The outlet nozzle of our sausage stuffer ends in a straight piece that the casing is gathered on. Please design that piece; we need 3,000 a year.

It is joined end to end to a drawn stainless neck, 32 mm outside and 30 mm inside. Measured from that joint, the casing needs at least 120 mm of straight length, and the tip should not stand out more than 160 mm, or it gets knocked on the bench. Casings are natural gut from 36 mm up and tear on any edge or step. Pieces of meat up to 20 mm must pass. Pressure inside is 1.5 bar, and 3.7 bar when blocked. It is washed by hand after each use.

Nothing here calls for more than a plain tube. I take stock 304 stainless, 32 mm outside with a 1 mm wall, the same as the neck, so the butt weld can be ground flush inside and out. The smallest casing still has 4 mm to spare over it, and the 30 mm bore passes 20 mm pieces.

The wall is set by the neck and by handling. Pressure asks for little: at 3.7 bar it gives 0.37 × 15 / 1 = 5.6 MPa.

I make it 135 mm long, 15 mm more than the casing needs and 25 mm short of the limit. It is sawn square, then tumbled and polished, so the sawn tip has no burr to catch the gut. Without a burr it would still have square corners, and gut tears on those too, so the tip's outer and inner edges are cut to a 0.4 mm radius before tumbling. That leaves 0.2 mm of flat on the 1 mm wall. The joint end stays square for the weld. There is no taper or bead, which would need a tool and gain nothing here.

The model, in FreeCAD:

```python
"""Nozzle tube."""

import FreeCAD as App
import Part
from FreeCAD import Vector

SPIGOT_END = 88
NOZZLE_D = 32
NOZZLE_T = 1
NOZZLE_END = 247
ROOT_L = 24
TIP_R = 0.4  # on both edges of the tip, as gut tears on a square corner

bore = NOZZLE_D - 2 * NOZZLE_T
outside = NOZZLE_D
length = NOZZLE_END - SPIGOT_END - ROOT_L

result = Part.makeCylinder(outside / 2, length).cut(Part.makeCylinder(bore / 2, length))
tip_edges = [e for e in result.Edges if e.CenterOfMass.z > length - 0.01]
result = result.makeFillet(TIP_R, tip_edges)  # the joint end stays square

Part.show(result)
```
